Please design the upper plate of a multirotor's hub; we need 40 a year. The datum is the hub's centre, with eight booms at 45 degree steps from 0.

- Each boom lies in two collars, at radii 55 and 105. Their M3 screws stand 16 mm to each side of the boom. A matching aluminium plate closes the hub 30 mm below yours.
- A boom lifts with 20 N at radius 550, which puts 178 N on its inner collar and 198 N on the outer one.
- A live power board hangs 5 mm under the plate on M3 screws at (±19, ±12). Its battery leads rise at the centre through a grommet for a 30 mm hole.
- Signal leads pass grommets for 14 mm holes at radius 41, in line with each boom.
- Four M3 pillars stand at (±56.6, ±56.6).
- Eight M4 screws in the lower plate, at radius 78 midway between booms, are driven from above.
- A cover leaves a radius of 135.

The plate closes a sandwich, so a boom's moment reaches it mostly as push and pull in its own plane: 20 N x 445 mm over 32 mm between the plates' middles is 278 N. Laminate 2 mm thick suits that. It is light, and it insulates above the live board.

I rout it from sheet, as 40 a year don't pay for a die. The outline is a 120 mm radius, scalloped 12 mm deep between the booms, where no collar needs support.

Eight windows widen outward from 10 to 30 mm between radii 66 and 97. At radius 78 they are nearly 18 mm wide, so an M4 button screw with its 7.6 mm head and the driver pass through. They also save weight. All M3 holes are 3.4 mm, which lets the collars settle on their booms before the screws are tightened.

The model, in build123d:

```python
"""Top plate."""

import math
from build123d import *

PLATE = 2
M3_HOLE = 3.4
GROMMETS = {"Boom grommet": (16, 12, 21, 1.5), "Signal grommet": (14, 10, 18, 1.5), "Battery grommet": (30, 24, 37, 2.2)}
CLAMP_PITCH = 32
BOOMS = 8
BOOM_ANGLES = [360 / BOOMS * k for k in range(BOOMS)]
BETWEEN_BOOMS = 180 / BOOMS
HUB_CLAMP_RS = (55, 105)
HUB_R, HUB_SCALLOP_R, HUB_SCALLOP_DEPTH = 120, 30, 12
HUB_CLAMPS = [(r * math.cos(math.radians(a)), r * math.sin(math.radians(a)), a + 180 * (k % 2))
              for k, a in enumerate(BOOM_ANGLES) for r in HUB_CLAMP_RS]
SIGNAL_HOLE_R = 41
PILLAR_R = 80
PILLAR_XY = [(PILLAR_R * math.cos(math.radians(a)), PILLAR_R * math.sin(math.radians(a))) for a in BOOM_ANGLES[1::2]]
POWER_BOARD_HOLES = [(x, y) for x in (-19, 19) for y in (-12, 12)]


def polar(r, angle, aside=0):
    c, s = math.cos(math.radians(angle)), math.sin(math.radians(angle))
    return (r * c - aside * s, r * s + aside * c)


def clamp_holes(clamps):
    return [(x + dx, y + dy) for x, y, a in clamps for dx, dy in (polar(0, a, CLAMP_PITCH / 2), polar(0, a, -CLAMP_PITCH / 2))]


def outline(*corners):
    """A polygon whose corners (x, y, radius) are rounded."""
    with BuildSketch() as shape:
        area = sum(a[0] * b[1] - a[1] * b[0] for a, b in zip(corners, corners[1:] + corners[:1]))
        Polygon(*[c[:2] for c in (corners if area > 0 else corners[::-1])], align=None)
        for x, y, radius in corners:
            if radius:
                fillet(shape.vertices().sort_by_distance((x, y, 0))[0], radius)
    return shape.sketch


def hub_outline():
    with BuildSketch() as shape:
        Circle(HUB_R)
        with PolarLocations(HUB_R - HUB_SCALLOP_DEPTH + HUB_SCALLOP_R, BOOMS, BETWEEN_BOOMS):
            Circle(HUB_SCALLOP_R, mode=Mode.SUBTRACT)
        with Locations(*clamp_holes(HUB_CLAMPS)):
            Circle(M3_HOLE / 2, mode=Mode.SUBTRACT)
    return shape.sketch


window = outline((66, -5, 4), (97, -15, 5), (97, 15, 5), (66, 5, 4))  # also the driver's way to the M4 screws in the lower plate
with BuildPart() as plate:
    with BuildSketch():
        add(hub_outline())
        with PolarLocations(0, BOOMS, BETWEEN_BOOMS):
            add(window, mode=Mode.SUBTRACT)
        Circle(GROMMETS["Battery grommet"][0] / 2, mode=Mode.SUBTRACT)
        with PolarLocations(SIGNAL_HOLE_R, BOOMS):
            Circle(GROMMETS["Signal grommet"][0] / 2, mode=Mode.SUBTRACT)
        with Locations(*POWER_BOARD_HOLES, *PILLAR_XY):
            Circle(M3_HOLE / 2, mode=Mode.SUBTRACT)
    extrude(amount=PLATE)

result = plate.part
```
